Swivel casters throw up water and dirt beside our electronics. Design the enclosure for the right-hand caster at each end of a transport robot, seen looking out of that end: two a robot, 800 a year.

Datum: the swivel axis and the top of the floor plate. x points out of the robot's end, y inboard.

- The wheels stay within a radius of 102 mm.
- The caster's seat reaches x = 57 and y = −97. Its top is at 132 mm, and its end rises to 142.8 as the suspension moves.
- A 20 mm thick arm, centred on y = −75, comes from the −x side, ends at x = 45 and rises past the seat.
- The frame's side wall, 10 mm thick, also comes from the −x side, with its inboard face at y = −32. It ends at x = −104 and is 115 mm high, its top corner rounded by up to 40 mm. The electronics are inboard of it.
- A lamp bracket stands 106 mm from the axis, square to a line 28° from x towards −y.
- The floor plate has M4 threads at (81, 81) and (−30, −115).

Up to three cable clips must sit on top, at (35, 94), (−35, 94) and (84, 30). It carries nothing else.

This is a splash box, so thin sheet is enough: 1.2 mm aluminium, laser-cut and bent. It stands in spray, and aluminium needs no paint there.

The roof's underside is 145 mm above the floor plate, 2.2 above the seat at its highest. Seven flat skirts follow the wheels' circle, because a press brake can't fold a wall along a curve. They stand 106 mm from the axis; the one facing the lamp stands at 104, so its outer face at 105.2 passes the bracket.

The arm has to move through the roof. A slot 30 mm wide leaves 5 mm on each side of it and ends at x = 52, 7 beyond its tip. The slot is open towards −x, so the guard drops over the arm from above. The sheet leaves the whole −x side open outboard of y = −30, where the skirt ends 2 mm short of the side wall. The wall alone would stop only part of that spray: some would get through the 2 mm gap, and some over the wall, where 30 mm or more is open below the roof.

Two skirts end in feet, 15 mm long and 60 wide, with 4.5 mm holes for the M4 screws. Three 5.4 mm holes in the roof take press-in M4 nuts for the clips, as 1.2 mm is too thin to tap.

Bent sheet alone would let spray through. It leaves the six corners between the skirts open from roof to floor, 1 to 2 mm wide, and the two skirts with feet stop 3.6 mm above the floor plate beside them. So a bead of neutral-cure silicone runs down each corner, from inside, and one along those two low edges once the guard is screwed down. To take the guard off, the low beads are cut, and they are laid anew afterwards.

A strip of 2 mm silicone rubber, 45 wide and 145 high, closes the gap beside the side wall and the opening above it. It stands inside the skirt, from y = −15 to −60, and the roof's corner between skirt and slot runs out square to (−104, −60) to cover it. The wall's end reaches 2 mm further in than the skirt's inner face, so the strip is bonded, with the same silicone, only from y = −15 to −25. The rest bends inward by those 2 mm and leans on the wall's end, and the strip stays 3 mm clear of the wheels. From y = −60 outward the side stays open for the arm, and a little spray can still drift over the wall from there.

The beads and the strip are called for on the drawing. The strip is a piece of its own, and the model shows the sheet alone.

The model, in FreeCAD:

```python
"""Right caster guard."""

import math
import FreeCAD as App
import Part
from FreeCAD import Vector

LIGHT_ANGLE = 28
ARM_Y = 305
ARM_T = 20
CASTER_Y = 240
GUARD_T, GUARD_H, GUARD_LEDGE, GUARD_FOOT, GUARD_SCREW_R = 1.2, 145, 2, (15, 60), 115  # a box over each caster keeps its spray from the electrics
GUARD_SKIRTS = [(180, 106), (225, 106), (270, 106), (315, 106), (0, 106), (LIGHT_ANGLE, 104), (90, 106)]  # bearing and distance from the swivel
GUARD_START_Y, GUARD_END_X, GUARD_SLOT, GUARD_FEET = 30, -60, (52, 30), {315: 0, 90: 30}  # the arm's slot: end and width; feet: skirt and their screw's place along it
CLINCH_HOLE = 5.4
GUARD_RUN = [(35, -94, 90), (-35, -94, 90)]
GUARD_LIGHT_RUN = (84, -30, 90)
CLEAR = {3: 3.4, 4: 4.5, 5: 5.5, 6: 6.6, 8: 9, 10: 11, 12: 13.5}
Z = Vector(0, 0, 1)


def up(points, z):
    return [Vector(p[0], p[1], z) for p in points]


GUARD_SCREWS = [App.Rotation(Z, bearing).multVec(Vector(GUARD_SCREW_R, along, 0)) for bearing, along in GUARD_FEET.items()]


def strip(start, corner, end, near, far):
    """The section of a sheet with a square bend; the points lie on the face with bend radius near, the other face has radius far."""
    a, b = (corner - start).normalize(), (end - corner).normalize()
    centre = corner + (b - a) * near

    def bend(r):
        return [centre - b * r, centre + (a - b) * (r / math.sqrt(2)), centre + a * r]

    n, f = bend(near), bend(far)
    far_start, far_end = start - b * (far - near), end + a * (far - near)
    return Part.Face(Part.Wire([
        Part.makeLine(start, n[0]),
        Part.Arc(*n).toShape(),
        Part.makeLine(n[2], end),
        Part.makeLine(end, far_end),
        Part.makeLine(far_end, f[2]),
        Part.Arc(*f[::-1]).toShape(),
        Part.makeLine(f[0], far_start),
        Part.makeLine(far_start, start),
    ]))


def holes(places, d, depth):
    """Cutters for holes along -z of each place."""
    return [Part.makeCylinder(d / 2, depth, at - Z * depth) for at in places]


def guard_roof():
    """The corners between the skirts, from the side wall round to the outer side."""
    sides = [(90, GUARD_START_Y), *((bearing, r - GUARD_LEDGE) for bearing, r in GUARD_SKIRTS), (0, GUARD_END_X)]
    lines = [(math.cos(math.radians(bearing)), math.sin(math.radians(bearing)), r) for bearing, r in sides]
    return [Vector((r * d - q * b) / (a * d - b * c), (q * a - r * c) / (a * d - b * c), 0) for (a, b, r), (c, d, q) in zip(lines, lines[1:])]


def make_left_caster_guard():
    """Its origin is on the swivel's axis, under the roof; it drops over the arm and stands on the floor plate."""
    t, rim, (slot_end, slot) = GUARD_T, guard_roof(), GUARD_SLOT
    inner, outer = (ARM_Y + ARM_T / 2 - CASTER_Y + s * slot / 2 for s in (-1, 1))
    points = [*rim, *up([(GUARD_END_X, outer), (slot_end, outer), (slot_end, inner), (rim[0].x, inner)], 0)]  # square at the side wall, over the rubber strip
    roof = Part.Face(Part.makePolygon([*points, points[0]])).extrude(Z * t)
    skirts, feet = [], []  # silicone closes the corners between the skirts, and the low edges beside the feet
    for a, b, (bearing, r) in zip(rim, rim[1:], GUARD_SKIRTS):
        relief = 3 * t if bearing in GUARD_FEET else 0
        way = b - a
        edge = a + way.cross(Z).normalize() * GUARD_LEDGE
        skirts.append(strip(a, edge, edge + Z * (relief - GUARD_H), t, 2 * t).extrude(way))
        if relief:
            y = GUARD_FEET[bearing] - GUARD_FOOT[1] / 2
            section = strip(Vector(r, y, relief - GUARD_H), Vector(r, y, -GUARD_H), Vector(r + GUARD_FOOT[0], y, -GUARD_H), 2 * t, t)
            feet.append(section.extrude(Vector(0, GUARD_FOOT[1], 0)).rotated(Vector(0, 0, 0), Z, bearing))
    guard = roof.multiFuse(skirts + feet).removeSplitter()
    cutters = holes(up(GUARD_SCREWS, t - GUARD_H), CLEAR[4], t)
    cutters += holes(up([*GUARD_RUN, GUARD_LIGHT_RUN], t), CLINCH_HOLE, t)
    return guard.cut(cutters)


left = make_left_caster_guard()
result = left.mirror(Vector(0, 0, 0), Vector(0, 1, 0))
Part.show(result)
```
